Hold a vacuum motor down in a dust collector's head and stop it from turning. About the motor's upright axis, its fan shroud is 140 mm across; above that stands a frame 86 mm across. Two feet 19.6 mm wide project from the frame to a radius of 49 mm, opposite each other, and higher up two brush holders 16 mm wide reach 58 mm, in line with the feet. The clamp comes down over all this onto three spacers, with M6 screws at a radius of 86 mm, 120° apart and one of them in line with a foot, and squeezes a sponge ring, 130 outside and 100 inside, on the shroud with about 325 N. The peak torque is 0.9 N·m. The drum's inside radius is 124 mm. 3,000 a year.

Everything this part does can be done by holes in a flat disc, so it is laser-cut from 2 mm galvanised sheet, with no bends and no paint.

The disc is 194 mm across, which leaves 11 mm of metal outside the screw centres and 27 mm to the drum. The middle hole is 86.6 mm and clears the frame by 0.3 mm all round. Across it runs a slot 20 mm wide and 122 long. On the way down the slot passes the brush holders, with 3 mm to spare at each end; once seated, its sides stand 0.2 mm from the motor's feet and key it. At about 45 mm from the axis, 0.9 N·m is only 10 N on each foot.

Three 6.6 mm holes take the screws. The spacers set the height, so the sponge can't be over-squeezed.

The part in build123d (millimetres):

```python
"""Motor clamp."""

from math import radians, sin, tan
from build123d import *

M6_HOLE = 6.6
MOTOR_D = 140
MOTOR_FRAME_D = 86
MOTOR_FOOT = 20
MOTOR_BOLT_R = 86
CLAMP_SHEET = 2


def sind(angle):
    return sin(radians(angle))


def tand(angle):
    return tan(radians(angle))


def spot(place, x=0, y=0, z=0):
    """A point of a placed piece, in the product."""
    return (place * Pos(x, y, z)).position


def way(place, x=0, y=0, z=1):
    """A direction of a placed piece, in the product."""
    return spot(place, x, y, z) - spot(place)


def contour(corners):
    """A closed wire through corners (x, y) or (x, y, radius)."""
    points, runs = [Vector(c[0], c[1]) for c in corners], []
    for k, (corner, point) in enumerate(zip(corners, points)):
        back, on = (points[k - 1] - point).normalized(), (points[(k + 1) % len(points)] - point).normalized()
        radius, half = corner[2] if len(corner) > 2 else 0, back.get_angle(on) / 2
        crown = point + (back + on).normalized() * (radius / sind(half) - radius) if radius else None
        runs.append((point + back * (radius / tand(half)), crown, point + on * (radius / tand(half))))
    edges = []
    for k, (start, crown, end) in enumerate(runs):
        if (start - runs[k - 1][2]).length > 1e-5:
            edges.append(Edge.make_line(runs[k - 1][2], start))
        if crown is not None:
            edges.append(Edge.make_three_point_arc(start, crown, end))
    return Wire(edges)


def oblong(width, height, radius=0, at=(0, 0)):
    return [(at[0] + a * width / 2, at[1] + b * height / 2, *([radius] if radius else [])) for a, b in ((-1, -1), (1, -1), (1, 1), (-1, 1))]


def pad(corners, start, end, at=Location(), mode=Mode.ADD, taper=0):
    """Extrudes an outline between two heights."""
    with BuildSketch(Plane(at).offset(start)) as sketch:
        add(Face(contour(corners)))
    return extrude(sketch.sketch, amount=abs(end - start), dir=way(at) * (end - start), taper=taper, mode=mode)


def pocket(corners, start, end, at=Location(), taper=0):
    return pad(corners, start, end, at, Mode.SUBTRACT, taper)


def boss(diameter, start, end, *places, mode=Mode.ADD):
    with Locations(*[place * Pos(0, 0, (start + end) / 2) for place in places or [Location()]]):
        Cylinder(diameter / 2, abs(end - start), mode=mode)


def bore(diameter, start, end, *places):
    boss(diameter, start, end, *places, mode=Mode.SUBTRACT)


MOTOR_BOLTS = [Rot(0, 0, angle) * Pos(MOTOR_BOLT_R, 0) for angle in (90, 210, 330)]

with BuildPart() as clamp:
    boss(2 * MOTOR_BOLT_R + 22, 0, CLAMP_SHEET)
    bore(MOTOR_FRAME_D + 0.6, 0, CLAMP_SHEET)
    pocket(oblong(MOTOR_FOOT, MOTOR_D - 18, 2), 0, CLAMP_SHEET)  # passes the brush holders, then keys on the frame's feet
    bore(M6_HOLE, 0, CLAMP_SHEET, *MOTOR_BOLTS)

result = clamp.part
```
